Handle for drawing a loaded rack out of a freezer. It folds flat on the rack's end wall when not in use.

- Pivots: two loops of 5.5 mm bore, each 11 mm wide, centred 98 mm apart. Their common axis is 2.75 mm off the wall, and they stand 6.7 mm out from it.
- The wall is flat and 140 mm wide, with the loops centred on it. Neighbouring racks stand alongside.
- Folded, it may stand out 30 mm at most.
- Swings at least 90° from hanging, by hand.
- Swung out, it leaves 100 × 25 mm clear for gloved fingers, also over the loops.
- Pull: 200 N, possibly all at the middle, with no lasting bend.
- −80 °C with frost, washing, 121 °C steam.
- Two per rack, 2,000 a year.

I bend it from one length of 5 mm wire with four equal bends, so the wire former needs a single radius. With 100 N at the outer edge of each loop, 54.5 mm from the middle, the wire sees 100 × 54.5 / 12.3 mm³ = 443 MPa. Cold-drawn 304 with a yield of 690 MPa takes that; 4 mm wire would reach 870 MPa.

The ends turn inward through the loops and the legs stand outside them, 124 mm apart on their centre lines. That leaves 119 mm for the fingers and lets the bends limit side play. The pivots stay straight through the whole width of each loop, so they turn freely with 0.5 mm of play.

A drop of 34 mm leaves 27.5 mm between loop and bar when the handle is out. Folded, the wire lies along the wall and stands out only 5.25 mm. The wall stops it both hanging and turned right up. The end chamfers are 0.5 mm.

The part in FreeCAD (millimetres):

```python
"""Bail. Its inturned ends lie on the x axis."""

import math

import FreeCAD as App
import Part
from FreeCAD import Vector

BAIL_D, BAIL_BEND, BAIL_CHAMFER = 5, 7.5, 0.5  # drawn wire needs an inside radius of one diameter
CLIP_WIDTH = 11
CLIP_SPAN = 98
BAIL_WIDTH = CLIP_SPAN + CLIP_WIDTH + 2 * BAIL_BEND  # the pivots are straight all through the clips
BAIL_DROP, BAIL_PIVOT = 34, 19


def bent_wire(d, radius, end_chamfer, *corners):
    edges = []
    start = corners[0]
    for before, corner, after in zip(corners, corners[1:], corners[2:]):
        u = (before - corner).normalize()
        v = (after - corner).normalize()
        half = u.getAngle(v) / 2
        bend_start = corner + u * (radius / math.tan(half))
        bend_mid = corner + (u + v).normalize() * (radius / math.sin(half) - radius)
        bend_end = corner + v * (radius / math.tan(half))
        edges.append(Part.makeLine(start, bend_start))
        edges.append(Part.Arc(bend_start, bend_mid, bend_end).toShape())
        start = bend_end
    edges.append(Part.makeLine(start, corners[-1]))
    path = Part.Wire(edges)

    profile = Part.Wire([Part.makeCircle(d / 2, corners[0], corners[1] - corners[0])])
    wire = path.makePipeShell([profile], True, False)
    end_edges = [e for f in wire.Faces if isinstance(f.Surface, Part.Plane) for e in f.Edges]
    return wire.makeChamfer(end_chamfer, end_edges)


leg, end = BAIL_WIDTH / 2, BAIL_WIDTH / 2 - BAIL_PIVOT

result = bent_wire(BAIL_D, BAIL_BEND, BAIL_CHAMFER,
                   Vector(-end, 0, 0), Vector(-leg, 0, 0), Vector(-leg, 0, -BAIL_DROP),
                   Vector(leg, 0, -BAIL_DROP), Vector(leg, 0, 0), Vector(end, 0, 0))
Part.show(result)
```
